- Job: carries the pivot of a carrier's front axle beam. It is welded onto the steel floor plate, ahead of a cross wall.
- Datum: the pad's underside, below the pivot's middle; x across, y forward. The pivot runs along y.
- Cross wall: front face at y = -74, with a slot for a tab 30 wide.
- Two shaft seats, feet 84 x 18, centred at y = ±36. Each has M8 screws at x = ±33 and a 6 mm dowel at x = 0. Both must stand at one height, 9 above the datum. The floor plate has 9 mm holes under these screws and dowels.
- Two rubber buffers, 30 across, with M8 x 8 studs at (±40, 0).
- Two 6 mm gussets stand on the pad at x = ±50, from the wall to y = -17.
- Keep clear: floor openings of 128 diameter at (±122, 0), where casters swivel.
- Load: up to 4.2 kN upward at the pivot. Indoors.
- 300 a year.

The pivot pushes up 74 mm ahead of the wall, so the pad is a short cantilever: 4.2 kN x 74 mm = 311 N m. Alone, the 160 x 10 mm root would see 117 MPa next to a weld. The gussets take most of that.

I cut it from 10 mm S355 by laser. It is 160 wide at the wall for a long weld, and narrows to 114 beside the caster openings, which it clears by 1 mm. That still leaves 4 mm outside each gusset for its weld.

Rolled plate isn't flat enough for two seats that share a shaft. A land 94 long is therefore milled 1 mm deep before welding. It runs out at both sides, so one setting finishes both seats at the same height. The welding fixture must clamp this land to a ground bridge, or the welds would bend it. The remaining 9 mm takes the M8 threads, and the dowel holes are reamed to 5.98 for a press fit. The seats' holes are made after welding, from below through the floor plate's holes. A 4 mm long tab locates the pad in the wall.

The model, in CadQuery:

```python
"""Beam pad."""

import cadquery as cq

FRONT_WALL = 265
FRONT_T = 6  # the cross wall's thickness
TAB = 30
TAB_H = 4
FRONT_CASTER = (122, 345)
PAD_THICK = 10
FACED = 1
SEAT_T = 18
SEAT_GAP = 27
SEAT_BOLT = 33
SEAT_SCREWS = [(u, v) for u in (-SEAT_BOLT, SEAT_BOLT) for v in (-SEAT_GAP - SEAT_T / 2, SEAT_GAP + SEAT_T / 2)]  # along the beam, along its shaft
SEAT_DOWELS = [(0, s * (SEAT_GAP + SEAT_T / 2)) for s in (1, -1)]
BEAM_BUFFER = 40
DOWEL_HOLE = 5.98
SIDES = (1, -1)

BEAM_PAD = [(80, FRONT_WALL + FRONT_T - FRONT_CASTER[1]), (BEAM_BUFFER + 17, -40), (BEAM_BUFFER + 17, SEAT_GAP + SEAT_T + 6)]
BEAM_LAND = (2 * (BEAM_BUFFER + 40), 2 * (SEAT_GAP + SEAT_T + 2))
front = BEAM_PAD[0][1]
tab = [(-TAB / 2, front), (-TAB / 2, front - TAB_H), (TAB / 2, front - TAB_H), (TAB / 2, front)]

pad = (
    cq.Workplane("XY")
    .polyline(BEAM_PAD + [(-x, y) for x, y in BEAM_PAD[::-1]] + tab)
    .close()
    .pushPoints(SEAT_SCREWS + [(s * BEAM_BUFFER, 0) for s in SIDES])
    .circle(8 / 2)
    .pushPoints(SEAT_DOWELS)
    .circle(DOWEL_HOLE / 2)
    .extrude(PAD_THICK)
)
land = cq.Workplane("XY", origin=(0, 0, PAD_THICK - FACED)).rect(*BEAM_LAND).extrude(FACED)

result = pad.cut(land)
```
